Wanted: the bar that makes a prosthetic fingertip curl as the knuckle bends. Two work side by side in each finger.

- Side view, from the knuckle pivot, x forward and z up: the rear pin is fixed at x 7.6, z 4.2. The middle joint lies 54 mm from the pivot.
- The front pin sits on the fingertip, 8.2 mm ahead of the middle joint and 4.0 below it, in the tip's own axes.
- With the finger open, the first segment lies along x and the tip must stand bent down by 27 degrees.
- Rear pin 2.76 mm, front pin 2.0 mm. The link turns on both.
- Room across the finger: 1.35 mm, between the segment's side and the tip's fork.
- Load: 100 N, push or pull, when the finger's clutch slips in a fist. Buckling needs a factor of two.
- 1,600 a year.

The open position fixes the length. The front pin then lies at x 59.5, z -7.3, which is 53.1 mm from the rear pin.

Push is the hard case, as the strip is thin across the finger. At 1.21 mm thick and 2.2 wide it buckles at 9.87 x 190,000 x 0.325 / 53.1² = 216 N, just over twice the load. At 1.0 mm it would buckle at about 120. The room allows no more than 1.35, so 1.21 it is, in 301 spring steel.

A flat outline suits a laser, which needs no tool for 1,600 a year. The eyes are 4.4 mm across, blended into the strip with 1.5 mm radii. Laser-cut holes are too rough to turn on, so both are reamed afterwards, to 2.8 and 2.03 mm. The strip is bowed by 1 mm, which at 100 N adds about 120 MPa of bending, little for this steel.

The part in build123d (millimetres):

```python
"""Link. Bowed, so that it springs a little under a knock.

Drawn flat, not in the brief's axes: the origin is the rear eye's centre, x runs to the front eye, z goes across the finger.
The bow, toward -y, faces the palm."""

import math
from build123d import *

FIRST_L = 54
TIP_OPEN = 27
LINK_ROOT, LINK_TIP = (7.6, 4.2), (8.2, -4)  # the link's pins, on the knuckle and on the tip frame
LINK_T = 1.21
LINK_W = 2.2
LINK_EYE_R = 2.2
LINK_BOW = 1
LINK_AXLE_D = 2.8
LINK_PIN_D = 2
LINK_PLAY = 0.03


def sind(angle):
    return math.sin(math.radians(angle))


def cosd(angle):
    return math.cos(math.radians(angle))


def turn(point, angle):
    """A point of a side view, turned toward the palm."""
    return point[0] * cosd(angle) + point[1] * sind(angle), point[1] * cosd(angle) - point[0] * sind(angle)


def rod(start, along, d, length, mode=Mode.ADD):
    with Locations(Plane(start, z_dir=along)):
        Cylinder(d / 2, length, align=(Align.CENTER, Align.CENTER, Align.MIN), mode=mode)


def hole(mouth, along, d, depth, sink=0.0):
    """A hole from its mouth, with a 90 degree countersink of diameter sink."""
    rod(mouth, along, d, depth, Mode.SUBTRACT)
    if sink:
        with Locations(Plane(mouth, z_dir=along)):
            Cone(sink / 2, d / 4, sink / 2 - d / 4, align=(Align.CENTER, Align.CENTER, Align.MIN), mode=Mode.SUBTRACT)


LINK_L = math.dist(LINK_ROOT, (FIRST_L + turn(LINK_TIP, TIP_OPEN)[0], turn(LINK_TIP, TIP_OPEN)[1]))

with BuildPart() as link:
    with BuildSketch():
        with BuildLine():
            ThreePointArc((0, -LINK_W / 2), (LINK_L / 2, -LINK_BOW - LINK_W / 2), (LINK_L, -LINK_W / 2))
            Line((LINK_L, -LINK_W / 2), (LINK_L, LINK_W / 2))
            ThreePointArc((LINK_L, LINK_W / 2), (LINK_L / 2, LINK_W / 2 - LINK_BOW), (0, LINK_W / 2))
            Line((0, LINK_W / 2), (0, -LINK_W / 2))
        make_face()
        with Locations((0, 0), (LINK_L, 0)):
            Circle(LINK_EYE_R)
    extrude(amount=LINK_T)
    fillet([e for e in link.edges().filter_by(Axis.Z) if 1 < e.center().X < LINK_L - 1 and abs(e.center().Y) > 0.1], 1.5)
    for x, d in ((0, LINK_AXLE_D), (LINK_L, LINK_PIN_D + LINK_PLAY)):
        hole((x, 0, 0), (0, 0, 1), d, LINK_T)

result = link.part
```
